- Drives one track of a small robot straight from a servo; 4 a year.
- Track: round cross barrels, 4 thick, at 10.3 pitch, with windows 14.6 wide between them. The loop is laid out for a pitch circle of 59.3.
- Servo horn, on the wheel's inner side: a disc 21 across, its outer face 0.5 inward of the track's middle plane. Two 2.2 x 6.5 mm screws come through its 2 mm plate, 7.8 to each side of the axis.
- Centre screw: M3 x 12, pan head 5.6 across, put in from outside. It passes the horn's 2 mm plate and needs about 4 of thread in the servo's shaft, which takes 5.5 at most.
- Torque: 0.4 N m at stall, both ways. Pull from the track: 13.5 N.
- Indoor dust and carpet fluff.

A pitch circle of 59.3 mm at 10.3 mm pitch gives 18 teeth. The wheel is 14 mm wide, 0.3 mm clear of the windows at each side. Its seats are 4.8 mm across for the 4 mm barrels, and the ribs' ends are chamfered so that they find the windows.

The horn lies almost in the track's middle plane, so its seat is sunk 6.5 mm into the inner face. A web 6 mm thick remains under the centre screw: 12 - 6 - 2 leaves 4 mm of thread in the shaft. Torque goes through the two horn screws, 400 / 15.6 = 26 N each at stall.

It prints in PLA with the outer face down and the horn's seat on top. The screw head's recess then has a roof with a hole in it, which is bridged in two small steps. Sixteen radial slots and one inner slot open on the outer face.

CAD program (FreeCAD, mm):

```python
"""Sprocket."""

import math
import FreeCAD as App
import Part
from FreeCAD import Vector

SMALL_PILOT = 1.8
FIT = 0.2  # room round a part that lies in a printed seat
ROOF_STEP = 0.3  # a roof with a hole in it is bridged in two steps, each two layers high
PITCH = 10.3
TRACK_Y = 55.5
TEETH, WHEEL_W, WHEEL_D = 18, 14, 59.8
SEAT_D, SEAT_OUT, TIP_R = 4.8, 0.35, 1.5
RIB_LEAD = 0.8  # the chamfered ends of the ribs find the links' windows
PITCH_R = PITCH / 2 / math.sin(math.pi / TEETH)
SLOTS, SLOT_W, SLOT_FROM, SLOT_TO = 16, 3, 12.5, 23.5
HUB_SLOT_FROM, HUB_SLOT_TO, HUB_SLOT_ANGLE = 4.5, 10.5, 22.5
HUB_WEB, SLOT_DEPTH = 6, 11
SPLINE_TOP = 17.5
CENTRE_CLEAR = 3.4
CENTRE_HEAD_CLEAR = 6.6
HORN_T = 2
HORN_TOP = SPLINE_TOP + HORN_T
HORN_D = 21
HORN_HOLES = [(0, 7.8), (0, -7.8)]
MOUNT_T = 12
MOUNT_Y = 29.5

ORIGIN, Z_AXIS = Vector(0, 0, 0), Vector(0, 0, 1)


def polar(radius, angle):
    return Vector(radius * math.cos(angle), radius * math.sin(angle), 0)


def flipped(p):
    return Vector(p.x, -p.y, p.z)


def ribbed_wheel():
    """The blank of a sprocket or idler, with a seat for a barrel on +x."""
    wheel_r, seat_r, seat_x = WHEEL_D / 2, SEAT_D / 2, PITCH_R + SEAT_OUT

    # the tip's rounding touches the rim from inside and the barrel's seat from outside
    tip_x = wheel_r - TIP_R
    tip_angle = math.acos((tip_x**2 + seat_x**2 - (seat_r + TIP_R)**2) / (2 * tip_x * seat_x))
    seat = Vector(seat_x, 0, 0)
    tip = polar(tip_x, tip_angle)
    to_seat = (seat - tip) * (1 / (seat_r + TIP_R))
    on_seat = tip + to_seat * TIP_R
    on_tip = tip + (to_seat + polar(1, tip_angle)).normalize() * TIP_R
    on_rim = polar(wheel_r, tip_angle)

    step = 2 * math.pi / TEETH
    tooth = [
        Part.Arc(flipped(on_rim), flipped(on_tip), flipped(on_seat)).toShape(),
        Part.Arc(flipped(on_seat), Vector(seat_x - seat_r, 0, 0), on_seat).toShape(),
        Part.Arc(on_seat, on_tip, on_rim).toShape(),
        Part.Arc(on_rim, polar(wheel_r, step / 2), polar(wheel_r, step - tip_angle)).toShape(),
    ]
    edges = [e.rotated(ORIGIN, Z_AXIS, i * 360 / TEETH) for i in range(TEETH) for e in tooth]
    wheel = Part.Face(Part.Wire(edges)).extrude(Vector(0, 0, WHEEL_W))
    wheel.translate(Vector(0, 0, -WHEEL_W / 2))

    for j in (-1, 1):
        corners = [
            Vector(wheel_r - 2 * RIB_LEAD, 0, j * (WHEEL_W / 2 + RIB_LEAD)),
            Vector(wheel_r + RIB_LEAD, 0, j * (WHEEL_W / 2 - 2 * RIB_LEAD)),
            Vector(wheel_r + RIB_LEAD, 0, j * (WHEEL_W / 2 + RIB_LEAD)),
        ]
        profile = Part.Face(Part.makePolygon(corners + corners[:1]))
        wheel = wheel.cut(profile.revolve(ORIGIN, Z_AXIS, 360))
    return wheel


def radial_slot(start, end, angle):
    """A slot from the wheel's top, between two radii."""
    r = SLOT_W / 2
    z = WHEEL_W / 2 - SLOT_DEPTH
    a, b = start + r, end - r
    wire = Part.Wire([
        Part.LineSegment(Vector(a, -r, z), Vector(b, -r, z)).toShape(),
        Part.Arc(Vector(b, -r, z), Vector(end, 0, z), Vector(b, r, z)).toShape(),
        Part.LineSegment(Vector(b, r, z), Vector(a, r, z)).toShape(),
        Part.Arc(Vector(a, r, z), Vector(start, 0, z), Vector(a, -r, z)).toShape(),
    ])
    slot = Part.Face(wire).extrude(Vector(0, 0, SLOT_DEPTH))
    return slot.rotated(ORIGIN, Z_AXIS, angle)


SPROCKET_SEAT = MOUNT_Y + MOUNT_T / 2 + HORN_TOP - TRACK_Y  # where the horn bears, from the middle

sprocket = ribbed_wheel()
for i in range(SLOTS):
    sprocket = sprocket.cut(radial_slot(SLOT_FROM, SLOT_TO, HUB_SLOT_ANGLE + i * 360 / SLOTS))
sprocket = sprocket.cut(radial_slot(HUB_SLOT_FROM, HUB_SLOT_TO, HUB_SLOT_ANGLE))
sprocket = sprocket.cut(
    Part.makeCylinder(CENTRE_CLEAR / 2, SLOT_DEPTH, Vector(0, 0, WHEEL_W / 2 - SLOT_DEPTH)))

# seat for the horn
sprocket = sprocket.cut(
    Part.makeCylinder(HORN_D / 2 + FIT, WHEEL_W, Vector(0, 0, SPROCKET_SEAT - WHEEL_W)))
for x, y in HORN_HOLES:
    sprocket = sprocket.cut(Part.makeCylinder(SMALL_PILOT / 2, HUB_WEB, Vector(x, y, SPROCKET_SEAT)))

web_top = SPROCKET_SEAT + HUB_WEB
sprocket = sprocket.cut(Part.makeCylinder(CENTRE_HEAD_CLEAR / 2, WHEEL_W, Vector(0, 0, web_top)))
for steps, width in enumerate((CENTRE_HEAD_CLEAR - 1, CENTRE_CLEAR + FIT), 1):
    length, height = CENTRE_CLEAR + FIT, steps * ROOF_STEP
    sprocket = sprocket.cut(
        Part.makeBox(length, width, height, Vector(-length / 2, -width / 2, web_top - height)))

result = sprocket.removeSplitter()
Part.show(result)
```
